Where a conveyor's head shaft ends blind, its bearing housing is open and needs a lid. The housing's face is 196 mm across with a 95 mm mouth in it. Six M8 threads lie on a 168 mm circle, usable to 14 mm deep. The shaft's end stays 37 mm behind the face. Slime and wash water run over the lid, and the bearing behind it is greased through an M10 × 1 nipple whose thread is 5.5 mm long. 40 a year.

The lid bears no shaft load, only grease pressure and the odd knock, so a plain disc of S235 will do. It is 196 across, flush with the housing, which leaves no ledge for slime to pack on.

I make it 8 thick. That holds the nipple's whole thread with 2.5 to spare, and an M8 × 20 screw then goes 12 into the housing, short of the thread's end. The nipple sits in the centre, where grease fills the space before the shaft's end and is pressed into the bearing from outside.

The six holes are 9 mm, on the housing's 168 circle. Between them and the mouth lies a flat ring about 32 wide, which is bedded in sealant. The disc is laser cut, and only the centre hole is tapped.

The part in FreeCAD (millimetres):

```python
"""Head cover."""

import FreeCAD as App
import Part
from FreeCAD import Vector
from math import cos, radians, sin

CLEAR = {6: 6.6, 8: 9, 10: 11, 12: 13.5, 16: 17.5, 20: 22, 24: 26}  # ISO 273 medium


def circle_of(diameter, count, start=0, centre=(0, 0)):
    """Evenly spaced points on a bolt circle."""
    return [polar(diameter / 2, start + 360 * k / count, centre) for k in range(count)]


def polar(radius, angle, centre=(0, 0)):
    return centre[0] + radius * cos(radians(angle)), centre[1] + radius * sin(radians(angle))


HEAD_BOSS_D = 196
HEAD_COVER_SCREWS = circle_of(168, 6, 30)
NIPPLE_THREAD = 10  # DIN 71412 A, M10 x 1


def pierce(plate, points, diameter, thick):
    """Round holes through the plate."""
    return plate.cut([Part.makeCylinder(diameter / 2, thick + 2, Vector(x, y, -1)) for x, y in points])


def disc(diameter, thick, *holes):
    plate = Part.makeCylinder(diameter / 2, thick)
    for points, size in holes:
        plate = pierce(plate, points, size, thick)
    return plate


CENTRE = [(0, 0)]
HEAD_COVER_T = 8


def make_head_cover():
    return disc(HEAD_BOSS_D, HEAD_COVER_T, (HEAD_COVER_SCREWS, CLEAR[8]), (CENTRE, NIPPLE_THREAD))


result = make_head_cover()
Part.show(result)
```
